Two bell cranks turn the piston's pull into finger travel in an air gripper, 2,400 cranks a year, greased at assembly. From its 3 mm pivot pin, in a slot 7 mm wide, each crank drives a 2.5 mm finger pin that stays 9.7 mm ahead and moves 2 mm either way across, inside a pocket 4 mm wide whose floor is 11.3 mm ahead of the pivot. It is driven by a 2.5 mm rod pin on a line 11 mm to the side, which moves from level with the pivot to 4.54 mm ahead; both cranks share that pin within a 3 mm slot in the rod, and the loads reach 65 N at the finger pin and 55 N at the rod pin.

Both pins move in straight lines while the crank turns, so each arm ends in an open fork that lets its pin slide. The forks are 2.55 mm wide, 0.05 mm over the pins.

C45 is milled from flat bar, hardened, and ground in the bore and forks, where it rubs. The arms are 2.8 mm thick. The inner one is thinned to 1.3 mm from 7.8 mm out, so that two cranks, one turned over, lie side by side in the 3 mm slot. Its fork stands 2.2 mm ahead of the pivot, which makes it square to the rod at mid stroke.

With the fingers open, the rod pin sits 1.2 mm beyond the fork's root centre. There 55 N bends the loaded prong, about 1.26 mm wide and 1.3 mm thick, to some 190 MPa, which hardened C45 carries easily.

The hub is 6.8 mm long, so the slot's walls locate the crank sideways. The back of the inner arm is hollowed to clear the rod.

The model, in build123d:

```python
"""Lever. The pivot is Z, the outer arm points along +X and the inner arm along -Y."""

import math
from build123d import *

SLIP = 0.03
PIVOT_Z = 11
PIVOT_D = 3
OUTER_ARM = 9.7  # pivot to finger pin, straight ahead
FINGER_STROKE = 4
SWING = math.degrees(math.atan(FINGER_STROKE / 2 / OUTER_ARM))  # to each side of the middle
PISTON_STROKE = FINGER_STROKE * PIVOT_Z / OUTER_ARM
CROSS_PIN_D = 2.5
FINGER_PIN_D = 2.5
LEVER_T, FORK_T, HUB_D, HUB_L, HUB_MOUTH = 2.8, 1.3, 5.4, 6.8, 3.8
HEEL_X, HEEL_Y, HEEL_R, CROOK_X, CROOK_Y, CROOK_R, TIP_R = 4.1, 3.1, 2.8, 3.9, 2.7, 3, 0.8
KNEE_Y, KNEE_HALF, KNEE_R = 8, 2.7, 8  # the inner arm's back is hollowed to clear the rod
OUTER_TIP, INNER_TIP, FORK_HALF = 10.6, 12.5, 2.4
FORK_OFFSET = PISTON_STROKE / 2 * math.cos(math.radians(SWING))  # the inner fork stands ahead of the pivot, square to the rod at mid stroke
FORK_STEP = 7.8  # from here on the inner arm is thinned, so that both forks lie side by side
OUTER_ROOT, INNER_ROOT = 9.4, 10.5  # centres of the forks' round ends
FORK_PLAY, FORK_LEAD = 0.05, 0.2


def outline(corners):
    """A sketch from corners (x, y, radius)."""
    with BuildSketch(mode=Mode.PRIVATE) as sketch:
        Polygon(*[corner[:2] for corner in corners], align=None)
        for x, y, radius in corners:
            if radius:
                fillet(sketch.vertices().sort_by_distance((x, y, 0))[0], radius)
    return sketch.sketch


def turned(profile):
    """A solid of revolution about Z from points (radius, z)."""
    with BuildPart(mode=Mode.PRIVATE) as solid:
        with BuildSketch(Plane.XZ) as half:
            Polygon(*profile, align=None)
        revolve(half.sketch, axis=Axis.Z)
    return solid.part


def bored(d, mouth, depth):
    """A plain hole below z = 0 with a countersunk mouth."""
    return turned([(0, 0), (0, -depth), (d / 2, -depth), (d / 2, (d - mouth) / 2), (mouth / 2, 0)])


def facing(direction, points):
    """Places on a face that looks along direction."""
    return Locations(*[Plane(point, z_dir=direction).location for point in points])


def lever_section():
    """Corners (x, y, radius) of the bell crank about its pivot, anticlockwise."""
    return [(-HEEL_X, HEEL_Y, HEEL_R), (FORK_OFFSET - KNEE_HALF, -KNEE_Y, KNEE_R), (FORK_OFFSET - FORK_HALF, -INNER_TIP, TIP_R),
            (FORK_OFFSET + FORK_HALF, -INNER_TIP, TIP_R), (CROOK_X, -CROOK_Y, CROOK_R), (OUTER_TIP, -FORK_HALF, TIP_R), (OUTER_TIP, FORK_HALF, TIP_R)]


with BuildPart() as lever:
    with BuildSketch():
        add(outline(lever_section()))
        for angle, mouth, depth, pin in ((0, (OUTER_TIP, 0), OUTER_TIP - OUTER_ROOT, FINGER_PIN_D),
                                         (90, (FORK_OFFSET, -INNER_TIP), INNER_TIP - INNER_ROOT, CROSS_PIN_D)):
            width = pin + FORK_PLAY
            with Locations(mouth):
                SlotCenterToCenter(2 * depth, width, rotation=angle, mode=Mode.SUBTRACT)
                RegularPolygon(width / 2 + FORK_LEAD, 4, mode=Mode.SUBTRACT)
    extrude(amount=LEVER_T / 2, both=True)
    with Locations((FORK_OFFSET, -FORK_STEP, FORK_T - LEVER_T / 2)):
        Box(4 * FORK_HALF, INNER_TIP, LEVER_T, align=(Align.CENTER, Align.MAX, Align.MIN), mode=Mode.SUBTRACT)
    Cylinder(HUB_D / 2, HUB_L)
    for way in (-1, 1):
        with facing((0, 0, way), [(0, 0, way * HUB_L / 2)]):
            add(bored(PIVOT_D + SLIP, HUB_MOUTH, HUB_L), mode=Mode.SUBTRACT)

result = lever.part
```
